Each motor carries its serial number twice at its mounting end, where fitters read it before the motor is bolted to the machine. Afterwards the machine covers the place.

What the label meets:
- It sticks to the outer wall of a cast pocket, a hollow curve of about 35 mm radius that leans by 5.5°.
- The clear wall is about 30 mm long round the curve and runs from the pilot's rim, 2.7 mm above the mounting face, to 11.5 mm below that face.
- The metal may reach 120 °C; some oil mist.
- The label must not lift at its ends.
- 24,000 a year, in pairs with the same number.

Printed self-adhesive PET film takes a different number for every motor and resists oil. It is cut on a steel-rule die, the cheapest tool for a plain outline.

The label is 28 × 9 mm, which uses nearly the whole length of the wall and leaves 4.5 mm of its height free at the top and 0.7 mm at the bottom. It is 0.2 mm thick. Bent to a 35 mm radius, its faces strain by only 0.1 / 35 = 0.3 %, so it has little urge to spring flat and needs no forming. The corners are rounded by 1 mm, because a sharp corner is the first to peel.

The wall is slightly conical and the label is cut straight. A cone unrolls flat, so the film lies on it without stretching; the label's ends only come 0.3 mm nearer the mounting face than its middle, and the wall has room for that. Adhesion at 120 °C remains to be tested.

The model, in FreeCAD:

```python
"""Serial label. Z = 0 is the middle of its sticky side; it curves up toward both ends."""

from math import atan2, degrees, radians, sin, tan

import FreeCAD as App
import Part
from FreeCAD import Vector

PILOT_BORE = 72
PILOT_H = 2.7
POCKET_FLOOR = -12.5
POCKET_LEAN = 1.5
SERIAL = (28, 9, 0.2)
SERIAL_CORNER = 1
SERIAL_Z = -6.3
STOCK = 0.5


def slope(angle):
    return tan(radians(angle))


POCKET_TILT = degrees(atan2(POCKET_LEAN, PILOT_H + STOCK - POCKET_FLOOR))
SERIAL_R = PILOT_BORE / 2 - (PILOT_H + STOCK - SERIAL_Z) * slope(POCKET_TILT)

length, width, thickness = SERIAL

# The tube runs past the outline at both ends
base = Vector(0, -width, SERIAL_R)
tube = Part.makeCylinder(SERIAL_R, 2 * width, base, Vector(0, 1, 0)).cut(
    Part.makeCylinder(SERIAL_R - thickness, 2 * width, base, Vector(0, 1, 0))
)

# The outline starts 1 mm below the sticky side
chord = 2 * SERIAL_R * sin(length / 2 / SERIAL_R)
outline = Part.makeBox(chord, width, SERIAL_R / 2 + 1, Vector(-chord / 2, -width / 2, -1))
corners = [e for e in outline.Edges if e.BoundBox.ZLength > 1]
outline = outline.makeFillet(SERIAL_CORNER, corners)

label = tube.common(outline)

result = label
Part.show(result)
```
